A 400 A plug has to turn its current from a contact socket into a cable at 90°. The origin is where the two axes cross; the socket comes from −x and the cable leaves toward −y.

- The socket has an 18 mm body, its shoulder at x 6. A 14.95 mm spigot goes on through the lug and is laser-welded.
- The cable is 150 mm² copper, crimped in a 17 mm bore at least 25 mm deep. The hexagon die is 17.5 mm across flats.
- Plastic is moulded round the lug under pressure as far as y −60. A mandrel backs the round bore only; no other part may collapse.
- Room: within 18 mm of the socket's axis at the closed end, x up to 12, and y down to −90.
- Keep below 3.5 A/mm². Copper cost matters.
- Yearly need: 50,000.

Soft copper tube, 22 mm outside with a 2.5 mm wall, gives the 17 mm bore directly. Its 153 mm² carries 400 A at 2.6 A/mm². Soft copper also crimps without cracking, and starting from tube avoids cutting away a solid block.

One end is pressed flat into a tongue 5 mm thick and about 33 mm wide, flush with the side away from the socket. That puts its near face at x 6, where the socket's shoulder sits. A 15 mm hole takes the spigot with 0.05 mm of play for the weld. The tip is rounded to a 17 mm radius to stay inside the room.

The barrel ends at y −88, so 28 mm stands clear of the plastic for crimping.

Between tongue and barrel the tube has flat walls that moulding pressure could crush. A 5 mm hole at y −38.5 lets the melt inside, so both faces see the pressure. The lug is silvered after welding.

The model, in FreeCAD:

```python
"""Cable lug. Copper tube with one end pressed flat; the origin is where the socket's axis crosses the tube's."""

from math import pi, sqrt
import FreeCAD as App
import Part
from FreeCAD import Vector

CRIMP_BORE = 17  # for 150 mm2; a hexagon die of 17.5 across flats compacts barrel and cable by 12.5%
SPIGOT_HOLE = 15
TUBE_D, LUG_END = 22, -88
TONGUE_TIP, TONGUE_R, TONGUE_ROOT = 16, 17, -22
FEED_D = 5
FEED_Y = -38.5
TUBE_WALL = (TUBE_D - CRIMP_BORE) / 2
TONGUE_T = 2 * TUBE_WALL
TONGUE_W = pi * (TUBE_D - TUBE_WALL) / 2 + TUBE_WALL
TAPER_L = 1.2 * TUBE_D


def rounded_rectangle(x, y, w, h, r):
    """A wire across the tube at y, centred on x, w wide along X and h along Z."""
    a, b = w / 2, h / 2
    c = r * (1 - sqrt(0.5))
    points = [
        (r - a, -b), (a - r, -b), (a - c, c - b),
        (a, r - b), (a, b - r), (a - c, b - c),
        (a - r, b), (r - a, b), (c - a, b - c),
        (-a, b - r), (-a, r - b), (c - a, c - b),
    ]
    p = [Vector(x + u, y, v) for u, v in points]
    p.append(p[0])
    edges = []
    for i in range(0, 12, 3):
        edges.append(Part.LineSegment(p[i], p[i + 1]).toShape())
        edges.append(Part.Arc(p[i + 1], p[i + 2], p[i + 3]).toShape())
    return Part.Wire(edges)


def pressed_tube(inset):
    """The lug from the root of its tongue to its open end, inset from the outside."""
    root, round_again = TONGUE_ROOT, TONGUE_ROOT - TAPER_L
    d = TUBE_D - 2 * inset
    flat = rounded_rectangle(
        (TUBE_D - TONGUE_T) / 2,
        root - 0.5 if inset > 0 else root,  # the plies part just past the root
        max(TONGUE_T - 2 * inset, 0.15),
        TONGUE_W - 2 * inset,
        max(-inset, 0.05),
    )
    full = rounded_rectangle(0, round_again, d - 0.05, d - 0.05, d / 2 - 0.05)
    taper = Part.makeLoft([flat, full], True, True)
    barrel = Part.makeCylinder(d / 2, round_again - LUG_END, Vector(0, LUG_END, 0), Vector(0, 1, 0))
    return taper.fuse(barrel).removeSplitter()


# Tongue, rounded to lie inside the plug's head
x, z = TUBE_D / 2, TONGUE_W / 2
tip_centre = TONGUE_TIP - TONGUE_R
shoulder = tip_centre + sqrt(TONGUE_R**2 - z**2)
outline = Part.Wire([
    Part.LineSegment(Vector(x, TONGUE_ROOT, -z), Vector(x, shoulder, -z)).toShape(),
    Part.Arc(Vector(x, shoulder, -z), Vector(x, TONGUE_TIP, 0), Vector(x, shoulder, z)).toShape(),
    Part.LineSegment(Vector(x, shoulder, z), Vector(x, TONGUE_ROOT, z)).toShape(),
    Part.LineSegment(Vector(x, TONGUE_ROOT, z), Vector(x, TONGUE_ROOT, -z)).toShape(),
])
tongue = Part.Face(outline).extrude(Vector(-TONGUE_T, 0, 0))
tongue = tongue.cut(Part.makeCylinder(SPIGOT_HOLE / 2, TONGUE_T, Vector(x, 0, 0), Vector(-1, 0, 0)))

lug = tongue.fuse(pressed_tube(0)).removeSplitter()
lug = lug.cut(pressed_tube(TUBE_WALL))
# This hole lets the melt into the taper, so that its flat walls have the same pressure on both sides
lug = lug.cut(Part.makeCylinder(FEED_D / 2, TONGUE_T, Vector(x, FEED_Y, 0), Vector(-1, 0, 0)))

result = lug.removeSplitter()
Part.show(result)
```
